A vertical axis is driven by a belt that passes over one idler, round a drive pulley and over a second idler. This part is the motor-side half of the housing. Measure from the pulley's axis, from the joint with the other half, and x toward the moving column. The pulley's hub reaches 29 mm from the joint, then comes a 62 x 14 mm bearing. The idlers, 80 mm across, turn on 20 mm axles at x = 82, 48 up and down, which end 50 mm from the joint. A gearbox with a 60 mm pilot and M6 screws at ±35 mm sits on the outer face. So does a guide plate, with M8 screws at x = 110, ±25 and ±130 high. The half stands on a plate 151 mm below the axis, with M8 screws 25 mm from the joint: one from above at x = -96, one from below at x = 95. A cable clip's M8 screw goes in on top at x = 66, 20 mm from the joint. The other half's five M8 screws cross the joint at x = -35 and 52, 132 up and down, and at x = -61 level with the axis; they reach 19 mm in. Each axle end presses with up to 4 kN. Forty a year.

Bearing, axles and gearbox must share one alignment, so I mill everything from one 6061 block, 50 mm thick. Pocket, bearing seat, the 54 mm bore behind it and the axle bores are cut from the joint face in one set-up. The gearbox's recess is in the outer face, so for it the block is turned over and centred on the 54 mm bore.

The pocket is 29 mm deep, for the hub, and open toward the column so the belt can leave. It reaches 116 mm up and down, 28 mm past the idlers. The 21 mm wall behind it carries the axles: 4,000 / (20 x 21) = 9.5 MPa. The bearing seat is 14.3 mm deep, so the outer ring isn't clamped.

Above and below the pocket, bars 31 and 35 mm high join the halves. Four M8 threads sit in them and a fifth in the rear wall.

A toe 20 mm high reaches back to x = -107, so its screw can be driven from above. The front screw lies under the pocket, hence its thread from below. The upper and lower guide-plate screws have blind threads in the bars; the middle two go through the wall.

CAD program (build123d, mm):

```python
"""Lift housing back."""

from build123d import *

BELT_T = 2.1
HUB_W = 58
BIG_BEARING, SMALL_BEARING = (35, 62, 14), (20, 47, 14)  # 6007-2RS and 6204-2RS
RELIEF_D = 54
COVER_SCREWS = [(x, z) for x in (-35, 35) for z in (-35, 35)]
BEARING_PLAY = 0.3
GEAR_PILOT = (60, 3)
BRIDGE_X = 270
ANGLE_HOLE = 22
ANGLE_X = (20, 56)
LIFT_X = 300
LIFT_BOX = ((-75, 120), (-151, 147), 50)
LIFT_POCKET = (-45, 116, 15)
LIFT_TIES = [(x, z) for x in (-35, 52) for z in (-132, 132)] + [(-61, 0)]
LIFT_FEET, LIFT_FOOT_Y, LIFT_EYE, LIFT_TOE = (-96, 95), 25, 85, (-107, 20)  # screwed from above through the toe, and from below at the front
IDLER_D = 80
COLUMN_X = 490
COLUMN = (90, 100)
LIFT_CHEEK_SCREWS = [(-80, z) for z in (-130, -25, 25, 130)]
ANCHOR_T = 21
IDLER_X = COLUMN_X - COLUMN[0] / 2 - ANCHOR_T - BELT_T - IDLER_D / 2 - LIFT_X
IDLER_Z = 48  # the belt wraps 220 degrees of the pulley: twelve teeth carry
Y = Vector(0, 1, 0)
Z = Vector(0, 0, 1)
THREAD_PITCH = {3: 0.5, 4: 0.7, 5: 0.8, 6: 1, 8: 1.25, 10: 1.5, 12: 1.75, 16: 2}
CLEARANCE = {4: 4.5, 5: 5.5, 6: 6.6, 8: 9, 10: 11, 12: 12.5}
COUNTERBORE = {4: 8, 5: 10, 6: 11, 8: 14}
IN_FACE = (Align.CENTER, Align.CENTER, Align.MAX)


def facing(point, out):
    return Location(Plane(origin=Vector(point), z_dir=out))


def both(half):
    return (-half, half)


def drill(points, out, d, depth):
    with Locations(*[facing(p, out) for p in points]):
        Cylinder(d / 2, depth, align=IN_FACE, mode=Mode.SUBTRACT)


def clear(points, out, m, depth, sink=0):
    drill(points, out, CLEARANCE[m], depth)
    if sink:
        drill(points, out, COUNTERBORE[m], sink)


def tap(points, out, m, depth):
    """A blind thread, with its core hole three pitches deeper."""
    drill(points, out, m, depth)
    drill(points, out, round(m - THREAD_PITCH[m] + 0.01, 1), depth + 3 * THREAD_PITCH[m])


def seat(point, out, d, depth, lead=0.5):
    """A bore with a lead-in chamfer."""
    drill([point], out, d, depth)
    with Locations(facing(point, out)):
        Cone(d / 2, d / 2 + lead, lead, align=IN_FACE, mode=Mode.SUBTRACT)


LIFT_OFF = LIFT_X - BRIDGE_X
CLIP_SCREWS = [(12, y) for y in both(20)]
LIFT_CLIP_X = 78  # the cable clip's reference point, 12 mm in front of its screws
s = 1

xs, zs, half = LIFT_BOX
back, high, corner = LIFT_POCKET
face, inside, out = s * half, s * HUB_W / 2, Y * s
with BuildPart() as housing:
    toe, instep = LIFT_TOE[0], zs[0] + LIFT_TOE[1]
    with BuildSketch(Plane.XZ) as outline:
        Polygon((toe, zs[0]), (xs[1], zs[0]), (xs[1], zs[1]), (xs[0], zs[1]), (xs[0], instep), (toe, instep), align=None)
        fillet(outline.vertices().sort_by_distance((xs[0], instep))[0], 11)
    extrude(amount=half, dir=out)
    with BuildSketch(Plane.XZ):
        with Locations((back, 0)):
            RectangleRounded(2 * xs[1], 2 * high, corner, align=(Align.MIN, Align.CENTER))
    extrude(amount=HUB_W / 2, dir=out, mode=Mode.SUBTRACT)
    seat((0, inside, 0), -out, BIG_BEARING[1], BIG_BEARING[2] + BEARING_PLAY)
    drill([(0, face, 0)], out, RELIEF_D, half)
    drill([(IDLER_X, face, z) for z in both(IDLER_Z)], out, SMALL_BEARING[0], half)
    tap([(COLUMN_X - LIFT_X + x, face, z) for x, z in LIFT_CHEEK_SCREWS if abs(z) > high], out, 8, 16)
    drill([(COLUMN_X - LIFT_X + x, face, z) for x, z in LIFT_CHEEK_SCREWS if abs(z) < high], out, 8, half - HUB_W / 2)
    clear([(LIFT_FEET[0], s * LIFT_FOOT_Y, zs[0])], -Z, 8, LIFT_TOE[1])
    tap([(LIFT_FEET[1], s * LIFT_FOOT_Y, zs[0])], -Z, 8, 18)
    tap([(LIFT_CLIP_X - x, y, zs[1]) for x, y in CLIP_SCREWS if y * s > 0], Z, 8, 16)
    if s < 0:
        drill([(0, face, 0)], out, LIFT_EYE, 4)
        clear([(x, face, z) for x, z in LIFT_TIES], out, 8, half, 9)
        tap([(x - LIFT_OFF, face, zs[0] + ANGLE_HOLE) for x in ANGLE_X], out, 8, 16)
    else:
        seat((0, face, 0), out, GEAR_PILOT[0], GEAR_PILOT[1] + 0.5)
        tap([(x, 0, z) for x, z in LIFT_TIES], -out, 8, 22)
        drill([(x, face, z) for x, z in COVER_SCREWS], out, 6, half - HUB_W / 2)

result = housing.part
```
